Under the ankle adapter of a prosthetic foot a gap opens toward the toe, and it needs a filler that keeps stones out and gives as the foot bends. Take the flat top of the carbon leaf as z = 0, with x toward the toe.

The adapter's underside leaves the leaf at x = −8 and rises on a 48 mm radius. Its front is a half cylinder of 22 mm radius, whose axis crosses the leaf at x = 0.8 and leans 14.5° toward the heel, so the nose ends at x = 21. In the middle of the gap a steel fulcrum, 29 mm wide, reaches down to the leaf and ends at x = 13.5, with a 3.2 mm radius where its front runs into the nose. The leaf rolls on it at every step, so the fulcrum carries the toe load and the filler only follows the movement. It will be wet and gritty. It may be fixed to the adapter but must let the leaf move. 1,000 a year.

Since the fulcrum takes the load, this piece only has to stay put and flex. I make it a horseshoe of cast polyurethane rubber that fits round the fulcrum, which locates it, and glue it to the adapter.

Its legs are 3 mm wide at the leaf and its front wall is 4 mm thick. It starts at x = 2, where the gap is already 1 mm high; farther back it would run out to a feather edge. Its top copies the 48 mm radius up to a height of 8 mm, so it fills the gap without lifting the adapter. Ahead of x = 18.5 the top is flat, which leaves up to 0.7 mm open over the front rim, and the two front corners stand 1.2 mm out past the nose. Neither lets a stone in.

The sides do. The nose reaches out past the legs, by 4 mm at x = 5, where the gap is 1.8 mm high, and by 2 mm at x = 10, where it is 3.5 mm high. A small stone can lodge there between steel and carbon, so as drawn the piece does not keep stones out. The legs must be widened to the nose's edge, 22 mm from the middle at x = 2, and follow its curve forward. The leaf reaches 24 mm to each side there, so they still stand on it.

The outline at the leaf is 17.5 mm to each side and to the front, with 9 mm corners. The sides flare by 2 mm over 8 mm of height, most of it near the top, so they are slightly hollow and can fold outward when squeezed. It is cast in a mould whose upper half has the shape of the nose and fulcrum.

The model, in build123d:

```python
"""Nose wedge."""

from functools import cache
from build123d import *

ADAPTER_W = 44
NOSE_FROM, NOSE_R = -8, 48
FULCRUM_W, FULCRUM_FROM, FULCRUM_TO, FULCRUM_R = 29, 4, 13.5, 120
FULCRUM_END, FULCRUM_ROOT, FULCRUM_EDGE = 1, 3.2, 0.6
WEDGE_R, WEDGE_CORNER, WEDGE_FROM = 17.5, 9, 2  # its foot reaches this far ahead and to each side
WEDGE_FLARE = [(0, 0), (4, 0.3), (8, 2)]  # its hollow side (height, flare)
BREAK = 0.3
FAR = 60  # beyond any piece's side


def at_corner(sketch, *points):
    return [sketch.vertices().sort_by_distance(p)[0] for p in points]


def across(side, mode=Mode.ADD):
    """A side view, drawn out across the whole foot."""
    return extrude(Plane.XZ.offset(FAR) * side, 2 * FAR, dir=(0, 1, 0), mode=mode)


def under_adapter(start=NOSE_FROM, radius=NOSE_R):
    """Side view of what lies under the foot adapter: the plate, and the gap that opens under its nose."""
    end = start + radius
    with BuildSketch() as side:
        with BuildLine():
            Polyline((end, radius), (end, -FAR), (-FAR, -FAR), (-FAR, 0), (start, 0))
            TangentArc((start, 0), (end, radius), tangent=(1, 0))
        make_face()
    return side.sketch


def fulcrum_side():
    """Side view of the crowned fulcrum, with the piece of the nose into which it runs."""
    with BuildSketch() as side:
        with Locations((NOSE_FROM / 2, 0)):
            Rectangle(ADAPTER_W / 2, WEDGE_FLARE[-1][0], align=(Align.MIN, Align.MIN))
        add(under_adapter(), mode=Mode.SUBTRACT)
        with Locations((NOSE_FROM / 2, 0)):
            Rectangle(FULCRUM_TO - NOSE_FROM / 2, WEDGE_FLARE[-1][0], align=(Align.MIN, Align.MIN))
        add(under_adapter(FULCRUM_FROM, FULCRUM_R), mode=Mode.SUBTRACT)
        end, root = side.vertices().filter_by_position(Axis.X, FULCRUM_TO - BREAK, FULCRUM_TO + BREAK).sort_by(Axis.Y)[:2]
        fillet(end, FULCRUM_END)
        fillet(at_corner(side, root.center()), FULCRUM_ROOT)
    return side.sketch


def fulcrum():
    with BuildSketch() as front:
        Rectangle(FULCRUM_W, FAR, align=(Align.CENTER, Align.MIN))
        chamfer(front.vertices(), FULCRUM_EDGE)
    with BuildPart() as part:
        across(fulcrum_side())
        extrude(Plane.YZ * front.sketch, FAR, both=True, mode=Mode.INTERSECT)
    return part.part


def wedge_notch():
    with BuildPart() as notch:
        Box(2 * FULCRUM_TO, FULCRUM_W, FAR)
        add(fulcrum())
    return notch.part


@cache
def make_nose_wedge():
    """It fills the gap under the nose, round the fulcrum, which locates it"""
    with BuildPart() as part:
        for z, flare in WEDGE_FLARE:
            with BuildSketch(Plane.XY.offset(z)):
                RectangleRounded(2 * (WEDGE_R + flare), 2 * (WEDGE_R + flare), WEDGE_CORNER + flare)
        loft()
        across(under_adapter(), Mode.INTERSECT)
        add(wedge_notch(), mode=Mode.SUBTRACT)
        split(bisect_by=Plane.YZ.offset(WEDGE_FROM))
    return part.part


result = make_nose_wedge()
```
